A benchtop centrifuge's 16 kg lid turns through 70° on two hinges, and this is the fixed half of each: it stands on the outer face of the 3.04 mm steel rear panel and holds an 8 mm clevis pin whose axis lies 9 mm behind that face. The panel has two 6.6 mm holes for its screws, 18 and 44 mm below the pin's axis. The pin has 26 mm between head and clip, of which the lid's arm takes 12.7 mm, and the lid's rear wall swings round the pin with its nearest edge 10.7 mm from the axis. A gas spring beside one hinge pushes the shut lid up with 540 N, which pulls that hinge up with (540 x 429 - 157 x 177) / 354 = 580 N, and a burst rotor's blow on the lid would add to this by an amount still to be tested; the part is wiped with detergent or 70% ethanol, and we need 4,000 a year.

The pin sits only 9 mm off the panel, so a solid block will do, with no bend or weld. It is laser-cut from 12.7 mm S235 plate, 17 mm deep and 62 mm high, then reamed, tapped and zinc-plated. With the lid's arm it fills 25.4 of the pin's 26 mm, which leaves 0.6 mm of play.

The outer top corner is rounded at 8 mm about the pin. A square corner would reach 11.3 mm from the axis and foul the lid's wall, which passes at 10.7 mm. The rounding still leaves 4 mm of steel round the hole, and the pin presses on it with an average of 580 / (8 x 12.7) = 5.7 MPa.

Two M6 threads, 26 mm apart, are tapped into the edge that meets the panel. The plate leaves 3.3 mm of steel on each side of them. Their screws go in from inside the housing, so their heads are out of reach from outside.

CAD program (CadQuery, mm):

```python
"""Hinge knuckle. The panel's outer face is at x = REAR, and the block stands out from it toward -x; z is the height above the bench."""

import cadquery as cq

SLAB = 12.7
REAR = -282
HINGE_X = -291
HINGE_Z = 298
PIN_D = 8
KNUCKLE_ZS = (254, 280)

knuckle = (
    cq.Workplane("XZ")
    .polyline([(REAR, 244), (REAR, HINGE_Z + 8), (HINGE_X - 8, HINGE_Z + 8), (HINGE_X - 8, 244)])
    .close()
    .extrude(SLAB / 2, both=True)
    .edges("|Y and >Z")
    .fillet(8)
    .edges("|Y and <Z and <X")
    .fillet(3)
)

pin_hole = (
    cq.Workplane("XZ", origin=(HINGE_X, 0, HINGE_Z))
    .circle(PIN_D / 2)
    .extrude(SLAB, both=True)
)
screw_holes = (
    cq.Workplane("YZ", origin=(REAR, 0, 0))
    .pushPoints([(0, z) for z in KNUCKLE_ZS])
    .circle(6 / 2)
    .extrude(-20)
)

result = knuckle.cut(pin_hole).cut(screw_holes)
```
